- The aft skin of a flooded buoy, which also carries four fins on strips welded along its flanks.
- Datum: the hull's axis and the rear face of a 408 mm end frame. The cone seats on that face, with eight M8 screws on a 340 mm circle.
- It continues a barrel 750 mm across, which ends 623 mm forward of the datum, and leaves about 3 mm there for heat and stray.
- It must slide forward over a 724 mm frame whose aft edge is 601 mm forward of the datum. Foam of 326 mm radius reaches back to 459 mm, and of 280 mm radius to 284 mm.
- A 190 mm housing flange, centred 20 mm above the axis, must pass through its end from behind.
- Fin load: 1 kN at a tip 528 mm from the axis.
- No pressure difference. Sea water; ten a year.

Rolling a cone would leave a seam and a separate end to weld in. Spinning makes flank and flat end from one disc, over a mandrel that ten a year can carry. The material is 6 mm 5052, which forms well, resists the sea and takes the welded fin strips. The depth needs two spinning stages.

The outside narrows from 750 to 444 mm over 625 mm, a slope of 13.8°. At the large frame's aft edge the inner wall is 2.35 mm clear, so the cone seats on the end frame and does not wedge on its way.

The bend at the small end has an inside radius of 12 mm. The flat inside it reaches a radius of 208 mm, just beyond the end frame's 204 mm.

A 236 mm mouth passes the housing: its flange reaches 20 + 95 = 115 mm above the axis, against 118 mm. Eight 9 mm holes take the screws. The cone is painted after the strips are welded on.

CAD program (build123d, mm):

```python
"""Tail cone. Along z, forward from the outside of its flat end, which lies 6 mm aft of the datum."""

import math
from typing import NamedTuple
from build123d import *

def sin(degrees):
    return math.sin(math.radians(degrees))


def cos(degrees):
    return math.cos(math.radians(degrees))


def circle_of(count, pitch_circle, first=0, centre=(0, 0)):
    angles = [first + 360 * k / count for k in range(count)]
    return [(centre[0] + pitch_circle / 2 * cos(a), centre[1] + pitch_circle / 2 * sin(a)) for a in angles]


HULL_R = 375
SKIN = 6
CONE_X, TAIL_X, TAIL_R = 3660, 4285, 222
CONE_CORNER, CONE_MOUTH = 12, 236  # inside corner and centre hole of the cone's flat end
CONE_ANGLE = math.degrees(math.atan2(HULL_R - TAIL_R, TAIL_X - CONE_X))
TAIL_SCREWS = circle_of(8, 340, 22.5)
CLEAR = {3: 3.4, 4: 4.5, 5: 5.5, 6: 6.6, 8: 9, 10: 11, 12: 13, 16: 17}
UP = (0, 0, 1)


class Bore(NamedTuple):
    """A hole. With a pitch it is tapped to its depth; a blind one is drilled three pitches deeper. mouth: a countersink so wide."""

    at: tuple
    along: tuple
    d: float
    depth: float
    pitch: float = 0
    blind: bool = False
    reamed: bool = False
    mouth: float = 0

    @property
    def core(self):
        return round((self.d - self.pitch) * 10 + 0.01) / 10

    @property
    def drilled(self):
        return self.depth + 3 * self.pitch * self.blind


def holes(points, z, along, d, depth, **kind):
    return [Bore((x, y, z), along, d, depth, **kind) for x, y in points]


def sink(bores):
    """Cuts the holes into the part that is being built."""
    cutters = [Solid.make_cylinder(b.d / 2, b.depth + 0.5, Plane(Vector(b.at) - Vector(b.along) * 0.5, z_dir=b.along)) for b in bores]
    add(cutters, mode=Mode.SUBTRACT)
    if cores := [Solid.make_cylinder(b.core / 2, b.drilled, Plane(b.at, z_dir=b.along)) for b in bores if b.pitch and b.blind]:
        add(cores, mode=Mode.SUBTRACT)
    if cones := [Solid.make_cone(b.mouth / 2, 0, b.mouth / 2, Plane(b.at, z_dir=b.along)) for b in bores if b.mouth]:
        add(cones, mode=Mode.SUBTRACT)


CONE_L = TAIL_X - CONE_X
CONE_RIM = (HULL_R - SKIN * cos(CONE_ANGLE), CONE_L + SKIN * sin(CONE_ANGLE))
CONE_HEEL = (CONE_RIM[0] - (CONE_RIM[1] - SKIN) * sin(CONE_ANGLE) / cos(CONE_ANGLE), SKIN)
CONE_HOLES = holes(TAIL_SCREWS, 0, UP, CLEAR[8], SKIN)

with BuildPart() as part:
    with BuildSketch(Plane.XZ) as section:
        Polygon((CONE_MOUTH / 2, 0), (TAIL_R, 0), (HULL_R, CONE_L), CONE_RIM, CONE_HEEL, (CONE_MOUTH / 2, SKIN), align=None)
        fillet(section.vertices().sort_by_distance((TAIL_R, 0, 0))[0], CONE_CORNER + SKIN)
        fillet(section.vertices().sort_by_distance((*CONE_HEEL, 0))[0], CONE_CORNER)
    revolve(axis=Axis.Z)
    sink(CONE_HOLES)

result = part.part
```
